A small petrol generator set of 5.7 kg hangs under a drone's frame on four rubber isolators. One part has to join the engine to them.

Take the middle of the engine's screw pattern as origin, x forward. The engine has four flat-topped pillars, 14 mm across and tapped M5, at x ±26, y ±28. The isolators' axes stand at x 54, y ±86 and at x -56, y ±82, in the same plane. At each, one rubber sits on top and one below; both are 24 mm across, and each has a neck of 14 mm that enters this part by 2 mm.

At a hard landing each isolator takes up to 120 N, up or down. The engine shakes all the time it runs, and it is warm and oily. 100 a year.

Pillars and isolators meet in one plane, so the cradle can be flat. Its thickness comes from the isolators: two necks of 2 mm meet in a 4 mm plate. I cut it by laser from 7075, which needs no tool at 100 a year.

A middle plate of 72 x 76 mm joins the four pillars. From each pillar an arm 20 mm wide runs straight to the nearest isolator, at most 64 mm away. At the pillar's edge the landing load bends it with 120 N x 57 mm; over 53 mm³ that is 128 MPa, about a quarter of the metal's yield, which leaves room for the engine's shaking only if the arms' roots are rounded. Each arm leaves the middle plate in two inside corners, just where this bending peaks. A sharp corner can double the stress, to 256 MPa, and the shaking can start a crack there. So these eight corners have a radius of 5 mm, a quarter of the arm's width. That keeps the rise to about 40% at most: 128 MPa x 1.4 is 179 MPa, little over a third of the yield. The laser cuts it at no extra cost.

The arms end in eyes of 30 mm round 14 mm holes, so the 24 mm rubbers bear fully. A 44 mm hole in the middle saves 17 g.

CAD program (build123d, mm):

```python
"""Engine cradle. The origin is the middle of the drone's frame, on the cradle's underside; the middle of the engine's screw pattern is at x -54."""

from build123d import *

CLEAR = {2.2: 2.5, 2.5: 2.9, 3: 3.4, 4: 4.5, 5: 5.5, 6: 6.6}  # clearance holes
ENGINE = (-54, 0, 263)
PILLARS = [(x, y) for x in (-26, 26) for y in (-28, 28)]
CRADLE_T = 4
CRADLE_ARM = 20
CRADLE_EYE = 30
CRADLE_ROOT = 5  # radius of the inside corners at the arms' roots, where a sharp one could start a crack
MOUNTS = [(x, s * y) for x, y in ((0, 86), (-110, 82)) for s in (-1, 1)]
RUBBER_NECK = 14
CUT = Mode.SUBTRACT


def holes(points, d):
    """Round holes in the sketch in hand."""
    with Locations(*points):
        Circle(d / 2, mode=CUT)


ENGINE_SCREWS = [(ENGINE[0] + x, y) for x, y in PILLARS]

with BuildPart() as cradle:
    with BuildSketch() as plan:
        with Locations((ENGINE[0], 0)):
            RectangleRounded(2 * PILLARS[-1][0] + CRADLE_ARM, 2 * PILLARS[-1][1] + CRADLE_ARM, CRADLE_ARM / 2 - 1)
        for mount in MOUNTS:
            screw = min(ENGINE_SCREWS, key=lambda p: (Vector(p) - Vector(mount)).length)
            SlotCenterPoint((Vector(screw) + Vector(mount)) / 2, mount, CRADLE_ARM)
        fillet([v for v in plan.vertices() if abs(v.Y) < PILLARS[-1][1] + CRADLE_ARM / 2 + 1], CRADLE_ROOT)  # only the corners on the middle plate's edge
        with Locations(*MOUNTS):
            Circle(CRADLE_EYE / 2)
        holes(MOUNTS, RUBBER_NECK)
        holes(ENGINE_SCREWS, CLEAR[5])
        holes([(ENGINE[0], 0)], 44)
    extrude(amount=CRADLE_T)

result = cradle.part
```
